A block snaps onto a TH35 rail and is held there by this sliding catch. It must snap in by itself, and once drawn open with a screwdriver it must stay open.

Datum: x from the block's left side, y from the catch's centre, z from the block's back.

- Rail lip: 1 mm thick, front face at z = 3, right edge at x = 37.6 at most.
- The catch slides along x between faces at z = 2.9 (x = 11.5 to 31.8) and z = 4.5, in an opening 20 mm wide.
- Ridges at x = 5.2 to 6 lie beyond y = ±10.
- A coil spring, 3 mm in diameter with its axis at z = 2.9, lies in a trough 3.4 mm wide, down to z = 1.2, and pushes it left from x = 14.5. The spring's fixed post is 3 mm wide, x = 26.5 to 28.
- Fixed stops begin at x = 19.2, from y = ±10 to ±11.5.
- The rail may load it with 85 N.
- 60,000 a year.

The gap between the guide faces is 1.6 mm, so the body is a plate 1.3 mm thick. One moulding in PA6-GF30 V0 can combine plate, hook and springy arms.

The nose reaches 1.6 mm behind the rail's lip. Its ramp lets the rail push it aside. On the back face it runs on to x = 38, 0.4 mm beyond the widest rail's edge: a ramp that ended at x = 37.5 would be 0.1 mm short, and that edge could land on the flat beside it and not snap in. Ears at x = 14 to 16 meet the fixed stops after 3.2 mm, twice the reach, so the open nose clears the lip. A slot of 1.2 x 4.5 mm takes the screwdriver.

To stay open, two arms 1.5 mm thick carry teeth at their ends. The teeth overlap the ridges by 0.5 mm and click past them. That strains the arms by about 1.5 x 1.5 x 0.5/10.5² = 1%.

The plate is the weak spot. The lip's 85 N acts 5 mm beyond the lower guide's edge, and a section of 19.6 x 1.3 mm then sees 77 MPa. That is high for moist nylon and needs a pull test.

The part in build123d (millimetres):

```python
"""Rail latch. Its ramped nose catches the rail's right lip; drawn right out, it stays open by two teeth that click past the ridges"""

import math
from build123d import *

DRAFT = 0.6
WALL = 1.5
PLAY = 0.1
FLOOR = (4.5, 6)
INNER_WALL = (1, 2.3)
RECESS_X, SEAT_Z, LIP_T, LIP_REACH = (INNER_WALL[1], 37.6), 3, 1.7, 1.6
LATCH_X = (11, 40.5)
LATCH_W = 19.6
LATCH_NOSE_W = 8.6
EAR_X = (14, 16)
PRY_SLOT = (1.2, 4.5)
ARM_T = 1.5
TOOTH_X = (2.9, 3.3, 3.6, 4.8)
TOOTH_H = 0.7
COIL_X = (14.5, 26.5)
COIL_D = 3
COIL_Z = 2.9
KEEPER_RIM = (10, 11.5)
CUT = Mode.SUBTRACT


def about(middle, size):
    return middle - size / 2, middle + size / 2


def prism(x, y, z, draft=0, mode=Mode.ADD):
    """Adds or cuts a block over three spans; its draft narrows it from the start of the z span to the end."""
    start, end = z
    plane = Plane((sum(x) / 2, sum(y) / 2, start), (1, 0, 0), (0, 0, math.copysign(1, end - start)))
    w, d, h = abs(x[1] - x[0]), abs(y[1] - y[0]), abs(end - start)
    lean = h * math.tan(math.radians(draft))
    wedge = Solid.make_wedge(w, h, d, lean, lean, w - lean, d - lean, Plane((-w / 2, d / 2, 0), (1, 0, 0), (0, -1, 0)))
    add(plane * wedge, mode=mode)


plate, wall, post, edge = (SEAT_Z + PLAY, FLOOR[0] - PLAY), RECESS_X[1], COIL_X[1] + WALL, LATCH_W / 2
with BuildPart() as latch:
    with BuildSketch(Plane.XY.offset(plate[0])):
        tooth = zip(TOOTH_X[::-1], (edge, edge + TOOTH_H, edge + TOOTH_H, edge))
        Polygon((TOOTH_X[0], edge - ARM_T), (EAR_X[0], edge - ARM_T), (EAR_X[0], edge), *tooth, align=None)
        mirror(about=Plane.XZ)
    extrude(amount=plate[1] - plate[0], dir=(0, 0, 1))
    prism(LATCH_X, about(0, LATCH_W - 4 * ARM_T), plate)
    prism((EAR_X[0], LATCH_X[1]), about(0, LATCH_W), plate)
    prism(EAR_X, about(0, 2 * KEEPER_RIM[1]), plate)
    prism((COIL_X[0], post), about(0, COIL_D + 4 * PLAY), plate, mode=CUT)
    prism((COIL_X[0] - WALL, COIL_X[0]), about(0, COIL_D), (COIL_Z - COIL_D / 2, plate[0]))
    prism((wall - LIP_REACH, wall), about(0, LATCH_NOSE_W), plate, mode=CUT)
    with BuildSketch(Plane.XZ):
        Polygon((wall, plate[0]), (wall, LIP_T), (wall - LIP_REACH, LIP_T), (wall - LIP_REACH, LIP_T - 2 * PLAY), (wall + 4 * PLAY, 0), (LATCH_X[1], 0), (LATCH_X[1], plate[0]), align=None)  # the ramp starts beyond the widest rail's edge
    extrude(amount=LATCH_NOSE_W / 2, both=True)
    prism(about((wall + LATCH_X[1]) / 2, PRY_SLOT[0]), about(0, PRY_SLOT[1]), (plate[1], 0), DRAFT, mode=CUT)

result = latch.part
```
